Air at 5 bar must open the nitrogen vent valve of a vacuum load lock, by lifting a piston 2 mm against a spring of up to 145 N; design the cylinder for it. Heights count from the shoulder of the valve's bonnet, which carries the cylinder on an M12 × 1 neck ending at 10.8 mm: a 5.96 mm rod passes through with a 6 × 1.5 mm O-ring, the shut piston (27.84 mm across, with a 2.5 mm ring on a 23.75 mm core) lies from 16 to 23 mm, and the spring's cap, threaded M30 × 1 for 7 mm, rests its rim at 42 mm. The air elbow has an M6 thread 5 mm long and an 8 mm hexagon; the valve stands in clean room air, and 100 cylinders are needed a year.

The piston needs well over 145 N. A 28 mm bore squeezes its ring by 15%, and air gives π/4 × (28² − 6²) × 0.5 = 294 N, twice the spring.

I turn the cylinder from 6061-T6, with bore and rod guide in one chucking so that piston and rod run in line. The floor is 15 mm thick because it holds three things in a row: 11 mm for the neck, a 2 mm seat for the rod's ring and 2 mm of guide. It leaves 1 mm under the piston for air to spread.

The air port enters the side of this floor. Its drill stops 2 mm short of the neck's thread at full diameter and 0.5 mm short at its point, which is still enough for 5 bar on so small a spot, and a 3 mm hole rises from it to the bore. An 11 mm spot face seats the elbow's hexagon.

The cap's thread is 29 mm inside, so the piston's ring, about 28.75 mm, passes it unharmed and then meets a taper. Three shallow lines run round the outside, which is anodised with the fits masked.

CAD program (build123d, mm):

```python
"""Vent valve cylinder. Its base, which rests on the bonnet's shoulder, lies at z = 31."""

from collections import namedtuple
from build123d import *

X, Y, Z = Vector(1, 0, 0), Vector(0, 1, 0), Vector(0, 0, 1)
ON = (Align.CENTER, Align.CENTER, Align.MIN)
PITCH = {3: 0.5, 4: 0.7, 5: 0.8, 6: 1, 8: 1.25, 12: 1.75}
TAP_LEAD = 1.5
Thread = namedtuple("Thread", "d pitch")
AIR_PORT = 6
BARB_THREAD_L = 5
STEM_ROD = 6
NECK_THREAD = Thread(12, 1)
NECK_L = 11
CYLINDER_D = 35
CYLINDER_Z = (31, 73)
CYLINDER_LINES = (48, 54, 60)
CYLINDER_LINE = 0.8
CYLINDER_BORE, CYLINDER_FLOOR, CYLINDER_THREAD, CYLINDER_CAP_L = 28, 46, Thread(30, 1), 7
AIR_INLET_Z, AIR_SPOT, AIR_SPOT_DEEP, AIR_WAY, AIR_WAY_AT = 39, 11, 1, 3, 10
SMALL_GROOVE_W = 2
SMALL_GROOVE_DEEP = 1.2


def aim(at, way, side=None):
    """A place whose z points along way and whose x points to side."""
    way = Vector(way).normalized()
    side = side or (Y if abs(way.X) > 0.9 else X)
    return Location(Plane(at, x_dir=side - way * side.dot(way), z_dir=way))


def rod(d, z0, z1, *places, mode=Mode.ADD):
    with Locations(*[place * Pos(0, 0, z0) for place in places or [Pos()]]):
        Cylinder(d / 2, z1 - z0, align=ON, mode=mode)


def hole(d, z0, z1, *places):
    rod(d, z0, z1, *places, mode=Mode.SUBTRACT)


def turned(*profile):
    """A closed profile of (diameter, z), turned about z."""
    with BuildSketch(Plane.XZ, mode=Mode.PRIVATE) as section:
        Polygon(*[(d / 2, z) for d, z in profile], align=None)
    revolve(section.sketch, Axis.Z)


def ring_groove(d, core, low, width):
    """The profile of a groove round the outside, upward."""
    return [(d, low), (core, low), (core, low + width), (d, low + width)]


def threaded_bore(thread, depth, place):
    """Flat at its floor, and tapped as deep as a tap goes."""
    hole(thread.d - thread.pitch, -depth, 0, place)
    hole(thread.d, TAP_LEAD * thread.pitch - depth, 0, place)


def tapped(m, depth, *places):
    """A blind thread, drilled two pitches deeper."""
    hole(m, -depth, 0, *places)
    hole(m - PITCH[m], -depth - 2 * PITCH[m], 0, *places)


ROD_RING_Z = CYLINDER_Z[0] + NECK_L
AIR_INLET, AIR_RISER = aim((AIR_SPOT_DEEP - CYLINDER_D / 2, 0, AIR_INLET_Z), -X, Y), Pos(-AIR_WAY_AT, 0, CYLINDER_FLOOR)

(base, top), (d, pitch) = CYLINDER_Z, CYLINDER_THREAD
end = top - CYLINDER_CAP_L - TAP_LEAD
lines = [point for z in CYLINDER_LINES for point in ring_groove(CYLINDER_D, CYLINDER_D - CYLINDER_LINE, z, CYLINDER_LINE)]
with BuildPart() as cylinder:
    turned((STEM_ROD, base), (CYLINDER_D - 3, base), (CYLINDER_D, base + 1.5), *lines, (CYLINDER_D, top), (d, top), (d, end), (d - pitch, end), (d - pitch, end - TAP_LEAD),
           (CYLINDER_BORE, end - TAP_LEAD - 1), (CYLINDER_BORE, CYLINDER_FLOOR), (STEM_ROD, CYLINDER_FLOOR))
    threaded_bore(NECK_THREAD, NECK_L, aim((0, 0, base), -Z))
    hole(STEM_ROD + 2 * SMALL_GROOVE_DEEP, ROD_RING_Z, ROD_RING_Z + SMALL_GROOVE_W)
    hole(AIR_SPOT, 0, AIR_SPOT_DEEP + 1, AIR_INLET)
    tapped(AIR_PORT, BARB_THREAD_L + TAP_LEAD, AIR_INLET)
    hole(AIR_WAY, AIR_INLET_Z - CYLINDER_FLOOR, 0, AIR_RISER)

result = cylinder.part
```
